Three cross members hold the two long rails of a robot chassis's deck frame apart and support the deck sheet. One design should serve all three places.

Measured from the chassis's centre line:
- The rails' inner faces are 230 mm out on each side. Rails are 30 mm square, and all tops must be flush under the deck.
- The front member takes three M8 bolts of an accessory flange from above, at 0 and 59 mm each side.
- The middle one is held by two posts centred 145 mm out. Cable clips screw to its underside 125 mm out, with 4.2 mm tapping screws.
- The rear one stands on a pair of posts at the centre.

Worst load: 1,000 N in the middle of the front member, which only the rails hold. The frame works in rain. Quantity: 300 a year.

A 30 x 30 x 2 tube in S235 matches the rails' height, so the tops come flush without packing. Sawn to 460 mm, it fits between them.

The front position rules. Taken as simply supported, 1,000 N in the middle gives 1,000 x 460 / 4 = 115 N m. The centre bolt hole cuts the section to about 1,350 mm³, so the stress is 85 MPa, well under the yield of 235.

A 2 mm wall holds too little M8 thread, so the three top holes are countersunk for rivet nuts, which then sit flush under the deck. Two 3.3 mm pilots below take the clip screws, and two 6 mm holes beside them drain the tube. Every bearer gets all seven holes. Those unused in one place still vent the tube while its ends are welded shut, and the welder can't pick the wrong piece.

The middle position is what calls for the drains. There the clip screws plug both pilots, so without drains, water that creeps under the deck into the three open top holes can't run out, and rusts the tube from inside. The drains lie 200 mm out on each side. Under the front bearer a stop button's bracket covers one of them, but the other and both pilots stay open. They hardly weaken the tube: 30 mm from the rail, the moment is only 500 x 30 / 1,000 = 15 N m.

CAD program (CadQuery, mm):

```python
"""Deck bearer. All three are alike, and their holes vent them in welding. The front one takes the rivet nuts of the deck's mount, the middle one two clips, whose screws leave only the drains open below."""

import cadquery as cq

DECK_BOLT_X = 245
MOUNT_SQUARE = 118
MOUNT_BOLT_X = [k * MOUNT_SQUARE / 2 for k in (-1, 0, 1)]
SQUARE_TUBE = (30, 30, 2)
SQUARE = SQUARE_TUBE[0]
BEARER_L = 2 * DECK_BOLT_X - SQUARE
RIVET_NUT_D = 11
RIVET_NUT_HEAD = 12
BEARER_CLIP_X = 125
CLIP_PILOT = 3.3
DRAIN_X, DRAIN_D = 200, 6


def square_tube(tube, length):
    width, height, wall = tube
    bore = (
        cq.Workplane("XY")
        .box(length, width - 2 * wall, height - 2 * wall)
        .edges("|X")
        .fillet(wall)
    )
    return cq.Workplane("XY").box(length, width, height).edges("|X").fillet(2 * wall).cut(bore)


bearer = square_tube(SQUARE_TUBE, BEARER_L)

# The countersunk holes of the rivet nuts, sunk through one wall.
bearer = (
    bearer.faces(">Z")
    .workplane(origin=(0, 0, 0))
    .pushPoints([(x, 0) for x in MOUNT_BOLT_X])
    .cskHole(RIVET_NUT_D, RIVET_NUT_HEAD, 90, depth=SQUARE_TUBE[2] + 1)
)

# through the underside only
bearer = (
    bearer.faces("<Z")
    .workplane(origin=(0, 0, 0))
    .pushPoints([(-BEARER_CLIP_X, 0), (BEARER_CLIP_X, 0)])
    .hole(CLIP_PILOT, SQUARE / 2)
    .faces("<Z")
    .workplane(origin=(0, 0, 0))
    .pushPoints([(-DRAIN_X, 0), (DRAIN_X, 0)])
    .hole(DRAIN_D, SQUARE / 2)
)

result = bearer
```
